Design the hollow motor shaft for a robot joint: 15 Nm peak, 3,250 rpm, 3,000 a year. Positions run from the front bearing's front face.

- Bearings, 40 x 52 x 7 with C3 clearance: at 0 and at 103 mm. A snap ring, 1.5 mm thick and 38.5 mm inside when fitted, holds the rear one, which takes thrust both ways.
- Gear cam: bore 43 mm, rear face at 19 mm, four M3 threads on a 54 mm circle in that face. It must run true.
- Lip seal for 45 mm: from 47 to 54 mm, in grease.
- Magnet ring: bore 43 mm, from 63.5 to 93.5 mm, bonded.
- Brake disc, 5 Nm: at 119.9 to 122.4 mm, bore 39.7 mm with two flats 37.5 mm apart.
- Encoder ring: bore 38 mm, from 125 to 129 mm, held by a set screw.

A fixed-length tube of 28.5 mm diameter runs through the shaft at another speed. Joints are taken apart for repair.

Wear and true running decide this shaft, since 15 Nm gives only 1.4 MPa under the magnets. It is turned in 42CrMo4, hardened under the lip seal and ground.

The largest diameter is a collar of 61 mm behind the cam, with four 3.4 mm holes for its screws. Everything else slides on from an end. The cam comes over the nose. From the tail, diameters rise from 38 through 39.6, 40 and 43 to 45 mm, so no part scrapes over a larger seat.

The bearing seats are 0.005 mm a side over size, which the C3 clearance takes up. The cam's seat has 0.005 mm of play a side, and the magnets' has 0.025 mm for glue. A groove 1.6 mm wide takes the snap ring.

Two flats, 37.4 mm apart, run out to the tail's end. They drive the brake disc and give the encoder's set screw a flat to stand on. The 32 mm bore clears the tube by 1.75 mm.

CAD program (CadQuery, mm):

```python
"""Large rotor shaft. The front bearing's front face, the brief's zero, lies at z = 13; the tail points to +z."""

import cadquery as cq

LEAD_IN = 0.5
EDGE = 0.3
SNUG = 0.005  # a side, g5 in H6, ground or fine turned: the seats and pilots at the wave generator and the encoder rings
BOND = 0.025  # a side, glue line
TIGHT = 0.005  # a side, k5 under a bearing's inner ring, which its C3 clearance takes up; the outer rings slide in H6
CLEARANCE = {2.5: 2.9, 3: 3.4, 4: 4.5, 5: 5.5, 6: 6.6, 8: 8.5, 10: 11}

CAM_SCREWS = 4
COLLAR = 3
PILOT = 2.5
CAM_GAP = 1.5  # from cam and flexspline to the output flange; the stack's 0.6 and the end float leave 0.8
PLATE_BACK = 1.5
BEARING_WIDTH = 7
BEARING_LIP = 1.5
END_FLOAT = 0.1
CAN_END = 5
COIL_GAP = 1
RING_HUB = 4
READ_GAP = 0.5

flange = 13  # thickness of the output flange
nose = 19  # the toothed ring stands out of the bearing by this
race = 28
brim = 4
cam = 15
plate = 3
journal_r = 20
snap_ring = (1.5, 2.3, 0.75)  # thickness, radial width, depth of its groove
shaft_bore = 16
stack = 30
coil = 7
brake = 18

can_z = flange + nose + race + brim + plate
collar_z = flange + PILOT + CAM_GAP + cam
stack_z = can_z + PLATE_BACK + COIL_GAP + coil
end_z = stack_z + stack + coil + COIL_GAP
encoder_z = end_z + CAN_END + brake
seat_r = journal_r + 1.5  # under cam and rotor
land_r = journal_r + 2.5  # under the lip seal
tail_r = journal_r - 0.2  # under the brake disc
motor_ring_r, motor_ring_z = journal_r - 1, encoder_z + READ_GAP
cam_bolt_r = journal_r + 7
flat = journal_r - 1.3  # two flats drive the brake disc and take the motor ring's set screw
rear_z = end_z + BEARING_LIP
snap_z = rear_z + BEARING_WIDTH
flat_z = snap_z + 4

journal, front, collar = journal_r + TIGHT, flange + BEARING_WIDTH, cam_bolt_r + 3.5
cam_seat, rotor_seat = seat_r - SNUG, seat_r - BOND
ring_seat = motor_ring_r - SNUG
root, width = journal_r - snap_ring[2], snap_ring[0] + END_FLOAT
end = motor_ring_z + RING_HUB

# Corners (r, z)
front_profile = [
    (shaft_bore, flange),
    (journal - LEAD_IN, flange), (journal, flange + LEAD_IN), (journal, front),
    (cam_seat - EDGE, front), (cam_seat, front + EDGE), (cam_seat, collar_z),
    (collar - EDGE, collar_z), (collar, collar_z + EDGE),
]
middle_profile = [
    (collar, collar_z + COLLAR - EDGE), (collar - EDGE, collar_z + COLLAR), (land_r, collar_z + COLLAR),
    (land_r, stack_z - LEAD_IN), (land_r - LEAD_IN, stack_z), (rotor_seat, stack_z),
    (rotor_seat, rear_z - EDGE), (rotor_seat - EDGE, rear_z),
]
tail_profile = [
    (journal, rear_z), (journal, snap_z), (root, snap_z), (root, snap_z + width), (journal, snap_z + width),
    (journal, flat_z - LEAD_IN), (tail_r - SNUG, flat_z), (tail_r - SNUG, motor_ring_z),
    (ring_seat, motor_ring_z), (ring_seat, end - EDGE), (ring_seat - EDGE, end),
    (shaft_bore, end),
]

shaft = (
    cq.Workplane("XZ")
    .polyline(front_profile + middle_profile + tail_profile)
    .close()
    .revolve(360, (0, 0), (0, 1))
)

flats = (
    cq.Workplane("XY", origin=(0, 0, flat_z))
    .polarArray(flat, 0, 360, 2)
    .box(5, 2 * journal_r, brake, centered=(False, True, False))
)

cam_holes = (
    cq.Workplane("XY", origin=(0, 0, collar_z))
    .polarArray(cam_bolt_r, 45, 360, CAM_SCREWS)
    .circle(CLEARANCE[3] / 2)
    .extrude(COLLAR)
)

result = shaft.cut(flats).cut(cam_holes)
```
